Each driven wheel of a robotic mower needs a core that takes torque from its spindle. Measure outward from the face where the core meets a 20 mm washer on the spindle. The spindle is 10 mm in diameter with two flats 8.4 mm apart, and steps down to an M8 thread at 8.4 mm. A nut with a 24 mm washer clamps the core from outside and must press on the core, not on that step. Spindle, nut and both washers are stainless steel. The core must hold a glass-filled polypropylene wheel, whose sleeve is 27 mm across, against turning and against pull both ways. Peak torque is 2.5 N·m in either direction; shocks put 160 N on the wheel, 7 mm from the datum. Wet grass, ten seasons of reversing. We need 60,000 a year.

The flats are the critical place. Over about 8 mm of length, 2.5 N·m presses on their edges with roughly 64 MPa. Aluminium A380 yields at about 160 MPa, while plastic would creep there. At 60,000 a year I die-cast the hub with a round cored hole and broach the seat to 8.5 mm across flats, because a cast seat needs draft and would let the wheel rock.

The hub is 9 mm long, 0.6 mm more than the spindle's step, so the nut clamps metal.

The wheel is moulded round a hexagon, 18 mm across flats at its root and 7 mm long. Its six faces bring the pressure in the plastic down to about 7 MPa. A collar, 25 mm in diameter and 2 mm thick, stops the wheel inward, and the 24 mm washer stops it outward. Hexagon and collar have 3° of draft from a parting at the collar's face.

Bare, the hub wouldn't be fit for ten wet seasons: A380 contains copper, and against the stainless spindle and washers it corrodes, which loosens the flats or seizes the wheel on the spindle. So after broaching, and before the wheel is moulded round it, the hub gets an electrophoretic paint coat, 0.02 mm thick, which leaves 0.06 mm of play across the flats. At assembly, waterproof grease goes on the seat and both end faces; it keeps water out where the flats' edges wear through the paint.

The model, in CadQuery:

```python
"""Drive hub. The wheel is moulded round it, and lies between its collar and the wide washer.
z runs outward from the wheel's inner face; the brief's datum, the hub's inner end, is at z = 11."""

from math import cos, radians, tan
import cadquery as cq

HUB_Z = (11, 20)
HUB_HEX = 18
HUB_COLLAR_D = 25
HUB_SEAT_Z = 13
HUB_PLAY = 0.1  # as broached; 0.02 of paint on each side leaves 0.06
BEARING_D = 10
SPINDLE_FLATS = 8.4


def peg(foot, height, d, draft):
    """A cone of diameter d at its foot. It narrows with a positive draft, and a negative height hangs."""
    way = cq.Vector(0, 0, 1 if height > 0 else -1)
    top_r = d / 2 - abs(height) * tan(radians(draft))
    return cq.Workplane(obj=cq.Solid.makeCone(d / 2, top_r, abs(height), cq.Vector(*foot), way))


def drive_hub_blank():
    """A hexagon on a collar, both drafted."""
    collar = peg((0, 0, HUB_SEAT_Z), HUB_Z[0] - HUB_SEAT_Z, HUB_COLLAR_D, 3)
    hexagon = (
        cq.Workplane("XY", origin=(0, 0, HUB_SEAT_Z))
        .polygon(6, HUB_HEX / cos(radians(30)))
        .extrude(HUB_Z[1] - HUB_SEAT_Z, taper=3)
    )
    return (
        collar.union(hexagon)
        .edges("%LINE")
        .filter(lambda e: abs(e.Center().z - HUB_SEAT_Z) < 0.1)
        .fillet(0.6)
    )


bore_plane = cq.Workplane("XY", origin=(0, 0, HUB_Z[0]))
bore = (
    bore_plane.circle((BEARING_D + HUB_PLAY) / 2)
    .extrude(HUB_Z[1] - HUB_Z[0])
    .intersect(
        cq.Workplane("XY", origin=(0, 0, HUB_Z[0]))
        .rect(12, SPINDLE_FLATS + HUB_PLAY)
        .extrude(HUB_Z[1] - HUB_Z[0])
    )
)

result = drive_hub_blank().cut(bore)
```
